- Job: the kicking face at the front of a small soccer robot's foot. It pushes a 26 g ball.
- Datum: top of the flat sole, at the middle one of three M2 screws. The other two are 34 mm to each side.
- The sole ends 5 mm ahead of the screws and is 102 mm wide, with 14 mm corner radii.
- A nut strip, 74 x 6 x 2.7 mm, lies over the screws and must go in from the front.
- A 2 mm elastic cord runs back to the leg from a point 45 mm toward the other foot, 3 mm ahead and 25 mm up.
- Worst load: a kick that misses and strikes something solid, 0.66 J on the top edge. The plate must come back to shape.
- Indoors, on carpet. Six a year, for left and right feet.

A rigid plate would pass the missed kick on to the ankle's gears, so this one is a spring. Blade and flange are a single piece of 0.61 mm 301 spring strip, cut by laser and bent with a 2.5 mm inside radius.

The flange points forward under the blade, which leans 35° ahead. The 9 mm of flat from bend to screws therefore flexes as well. I estimate 150 N and 9 mm for 0.66 J. The top edge is about 34 mm up, so the section through the screw holes sees at most 150 x 34 / (84 x 0.61² / 6) = 980 MPa. Full-hard strip is sold with a yield strength of at least 965 MPa, so whether the plate comes back fully is to be tested. A blow on one corner is harder on it still.

The blade widens from 94 to about 105 mm, with rounded top corners. A cord eye on each side lets one plate serve both feet.

CAD program (CadQuery, mm):

```python
"""Toe plate. The kicking blade and its flange on the sole are one leaf spring, which gives in a missed kick and comes back

z = 0 is the sole's top and y points ahead; y = 0 is the corner that flange and blade would make without their bend, 14 behind the screws.
"""

import math
import cadquery as cq

M2_FREE = 2.2
TOE_LEAN = 35.0
TOE_H = 41.0
TOE_HALF = 53.0
TOE_T, TOE_R, TOE_ROOT = 0.61, 2.5, 6.0
TOE_FOOT, TOE_FOOT_HALF, TOE_SCREWS = 18.0, 47.0, [(x, 14) for x in (-34, 0, 34)]  # its flange on the sole
CORD_D = 2.0
CORD_EYE = (45.0, 30.0)

TOE_PLANE = cq.Plane(
    origin=(0, 0, TOE_T / 2),
    xDir=(1, 0, 0),
    normal=(0, -math.cos(math.radians(TOE_LEAN)), math.sin(math.radians(TOE_LEAN))),
)


def on_blade(up, out):
    """A point of the blade's section, as (y, z)."""
    p = TOE_PLANE.toWorldCoords((0, up, out))
    return p.y, p.z


t = TOE_T
bend = (TOE_R + t / 2) / math.tan(math.radians(90 - TOE_LEAN) / 2)  # from the corner to where the bend begins

flange = (
    cq.Workplane("YZ")
    .moveTo(TOE_FOOT, 0)
    .lineTo(bend, 0)
    .tangentArcPoint(on_blade(bend, t / 2), relative=False)
    .lineTo(*on_blade(TOE_ROOT, t / 2))
    .lineTo(*on_blade(TOE_ROOT, -t / 2))
    .lineTo(*on_blade(bend, -t / 2))
    .tangentArcPoint((bend, t), relative=False)
    .lineTo(TOE_FOOT, t)
    .close()
    .extrude(TOE_FOOT_HALF, both=True)
    .edges("|Z and >Y")
    .fillet(9)
)

outline = (
    cq.Sketch()
    .polygon([
        (TOE_FOOT_HALF, TOE_ROOT),
        (TOE_HALF, TOE_H),
        (-TOE_HALF, TOE_H),
        (-TOE_FOOT_HALF, TOE_ROOT),
        (TOE_FOOT_HALF, TOE_ROOT),
    ])
    .vertices(">Y")
    .fillet(4)
)
blade = cq.Workplane(TOE_PLANE).placeSketch(outline).extrude(t / 2, both=True)

screws = cq.Workplane("XY").pushPoints(TOE_SCREWS).circle(M2_FREE / 2).extrude(t)
eyes = (
    cq.Workplane(TOE_PLANE)
    .pushPoints([CORD_EYE, (-CORD_EYE[0], CORD_EYE[1])])  # one for each foot
    .circle((CORD_D + 1) / 2)
    .extrude(t, both=True)
)

result = flange.union(blade).cut(screws).cut(eyes)
```
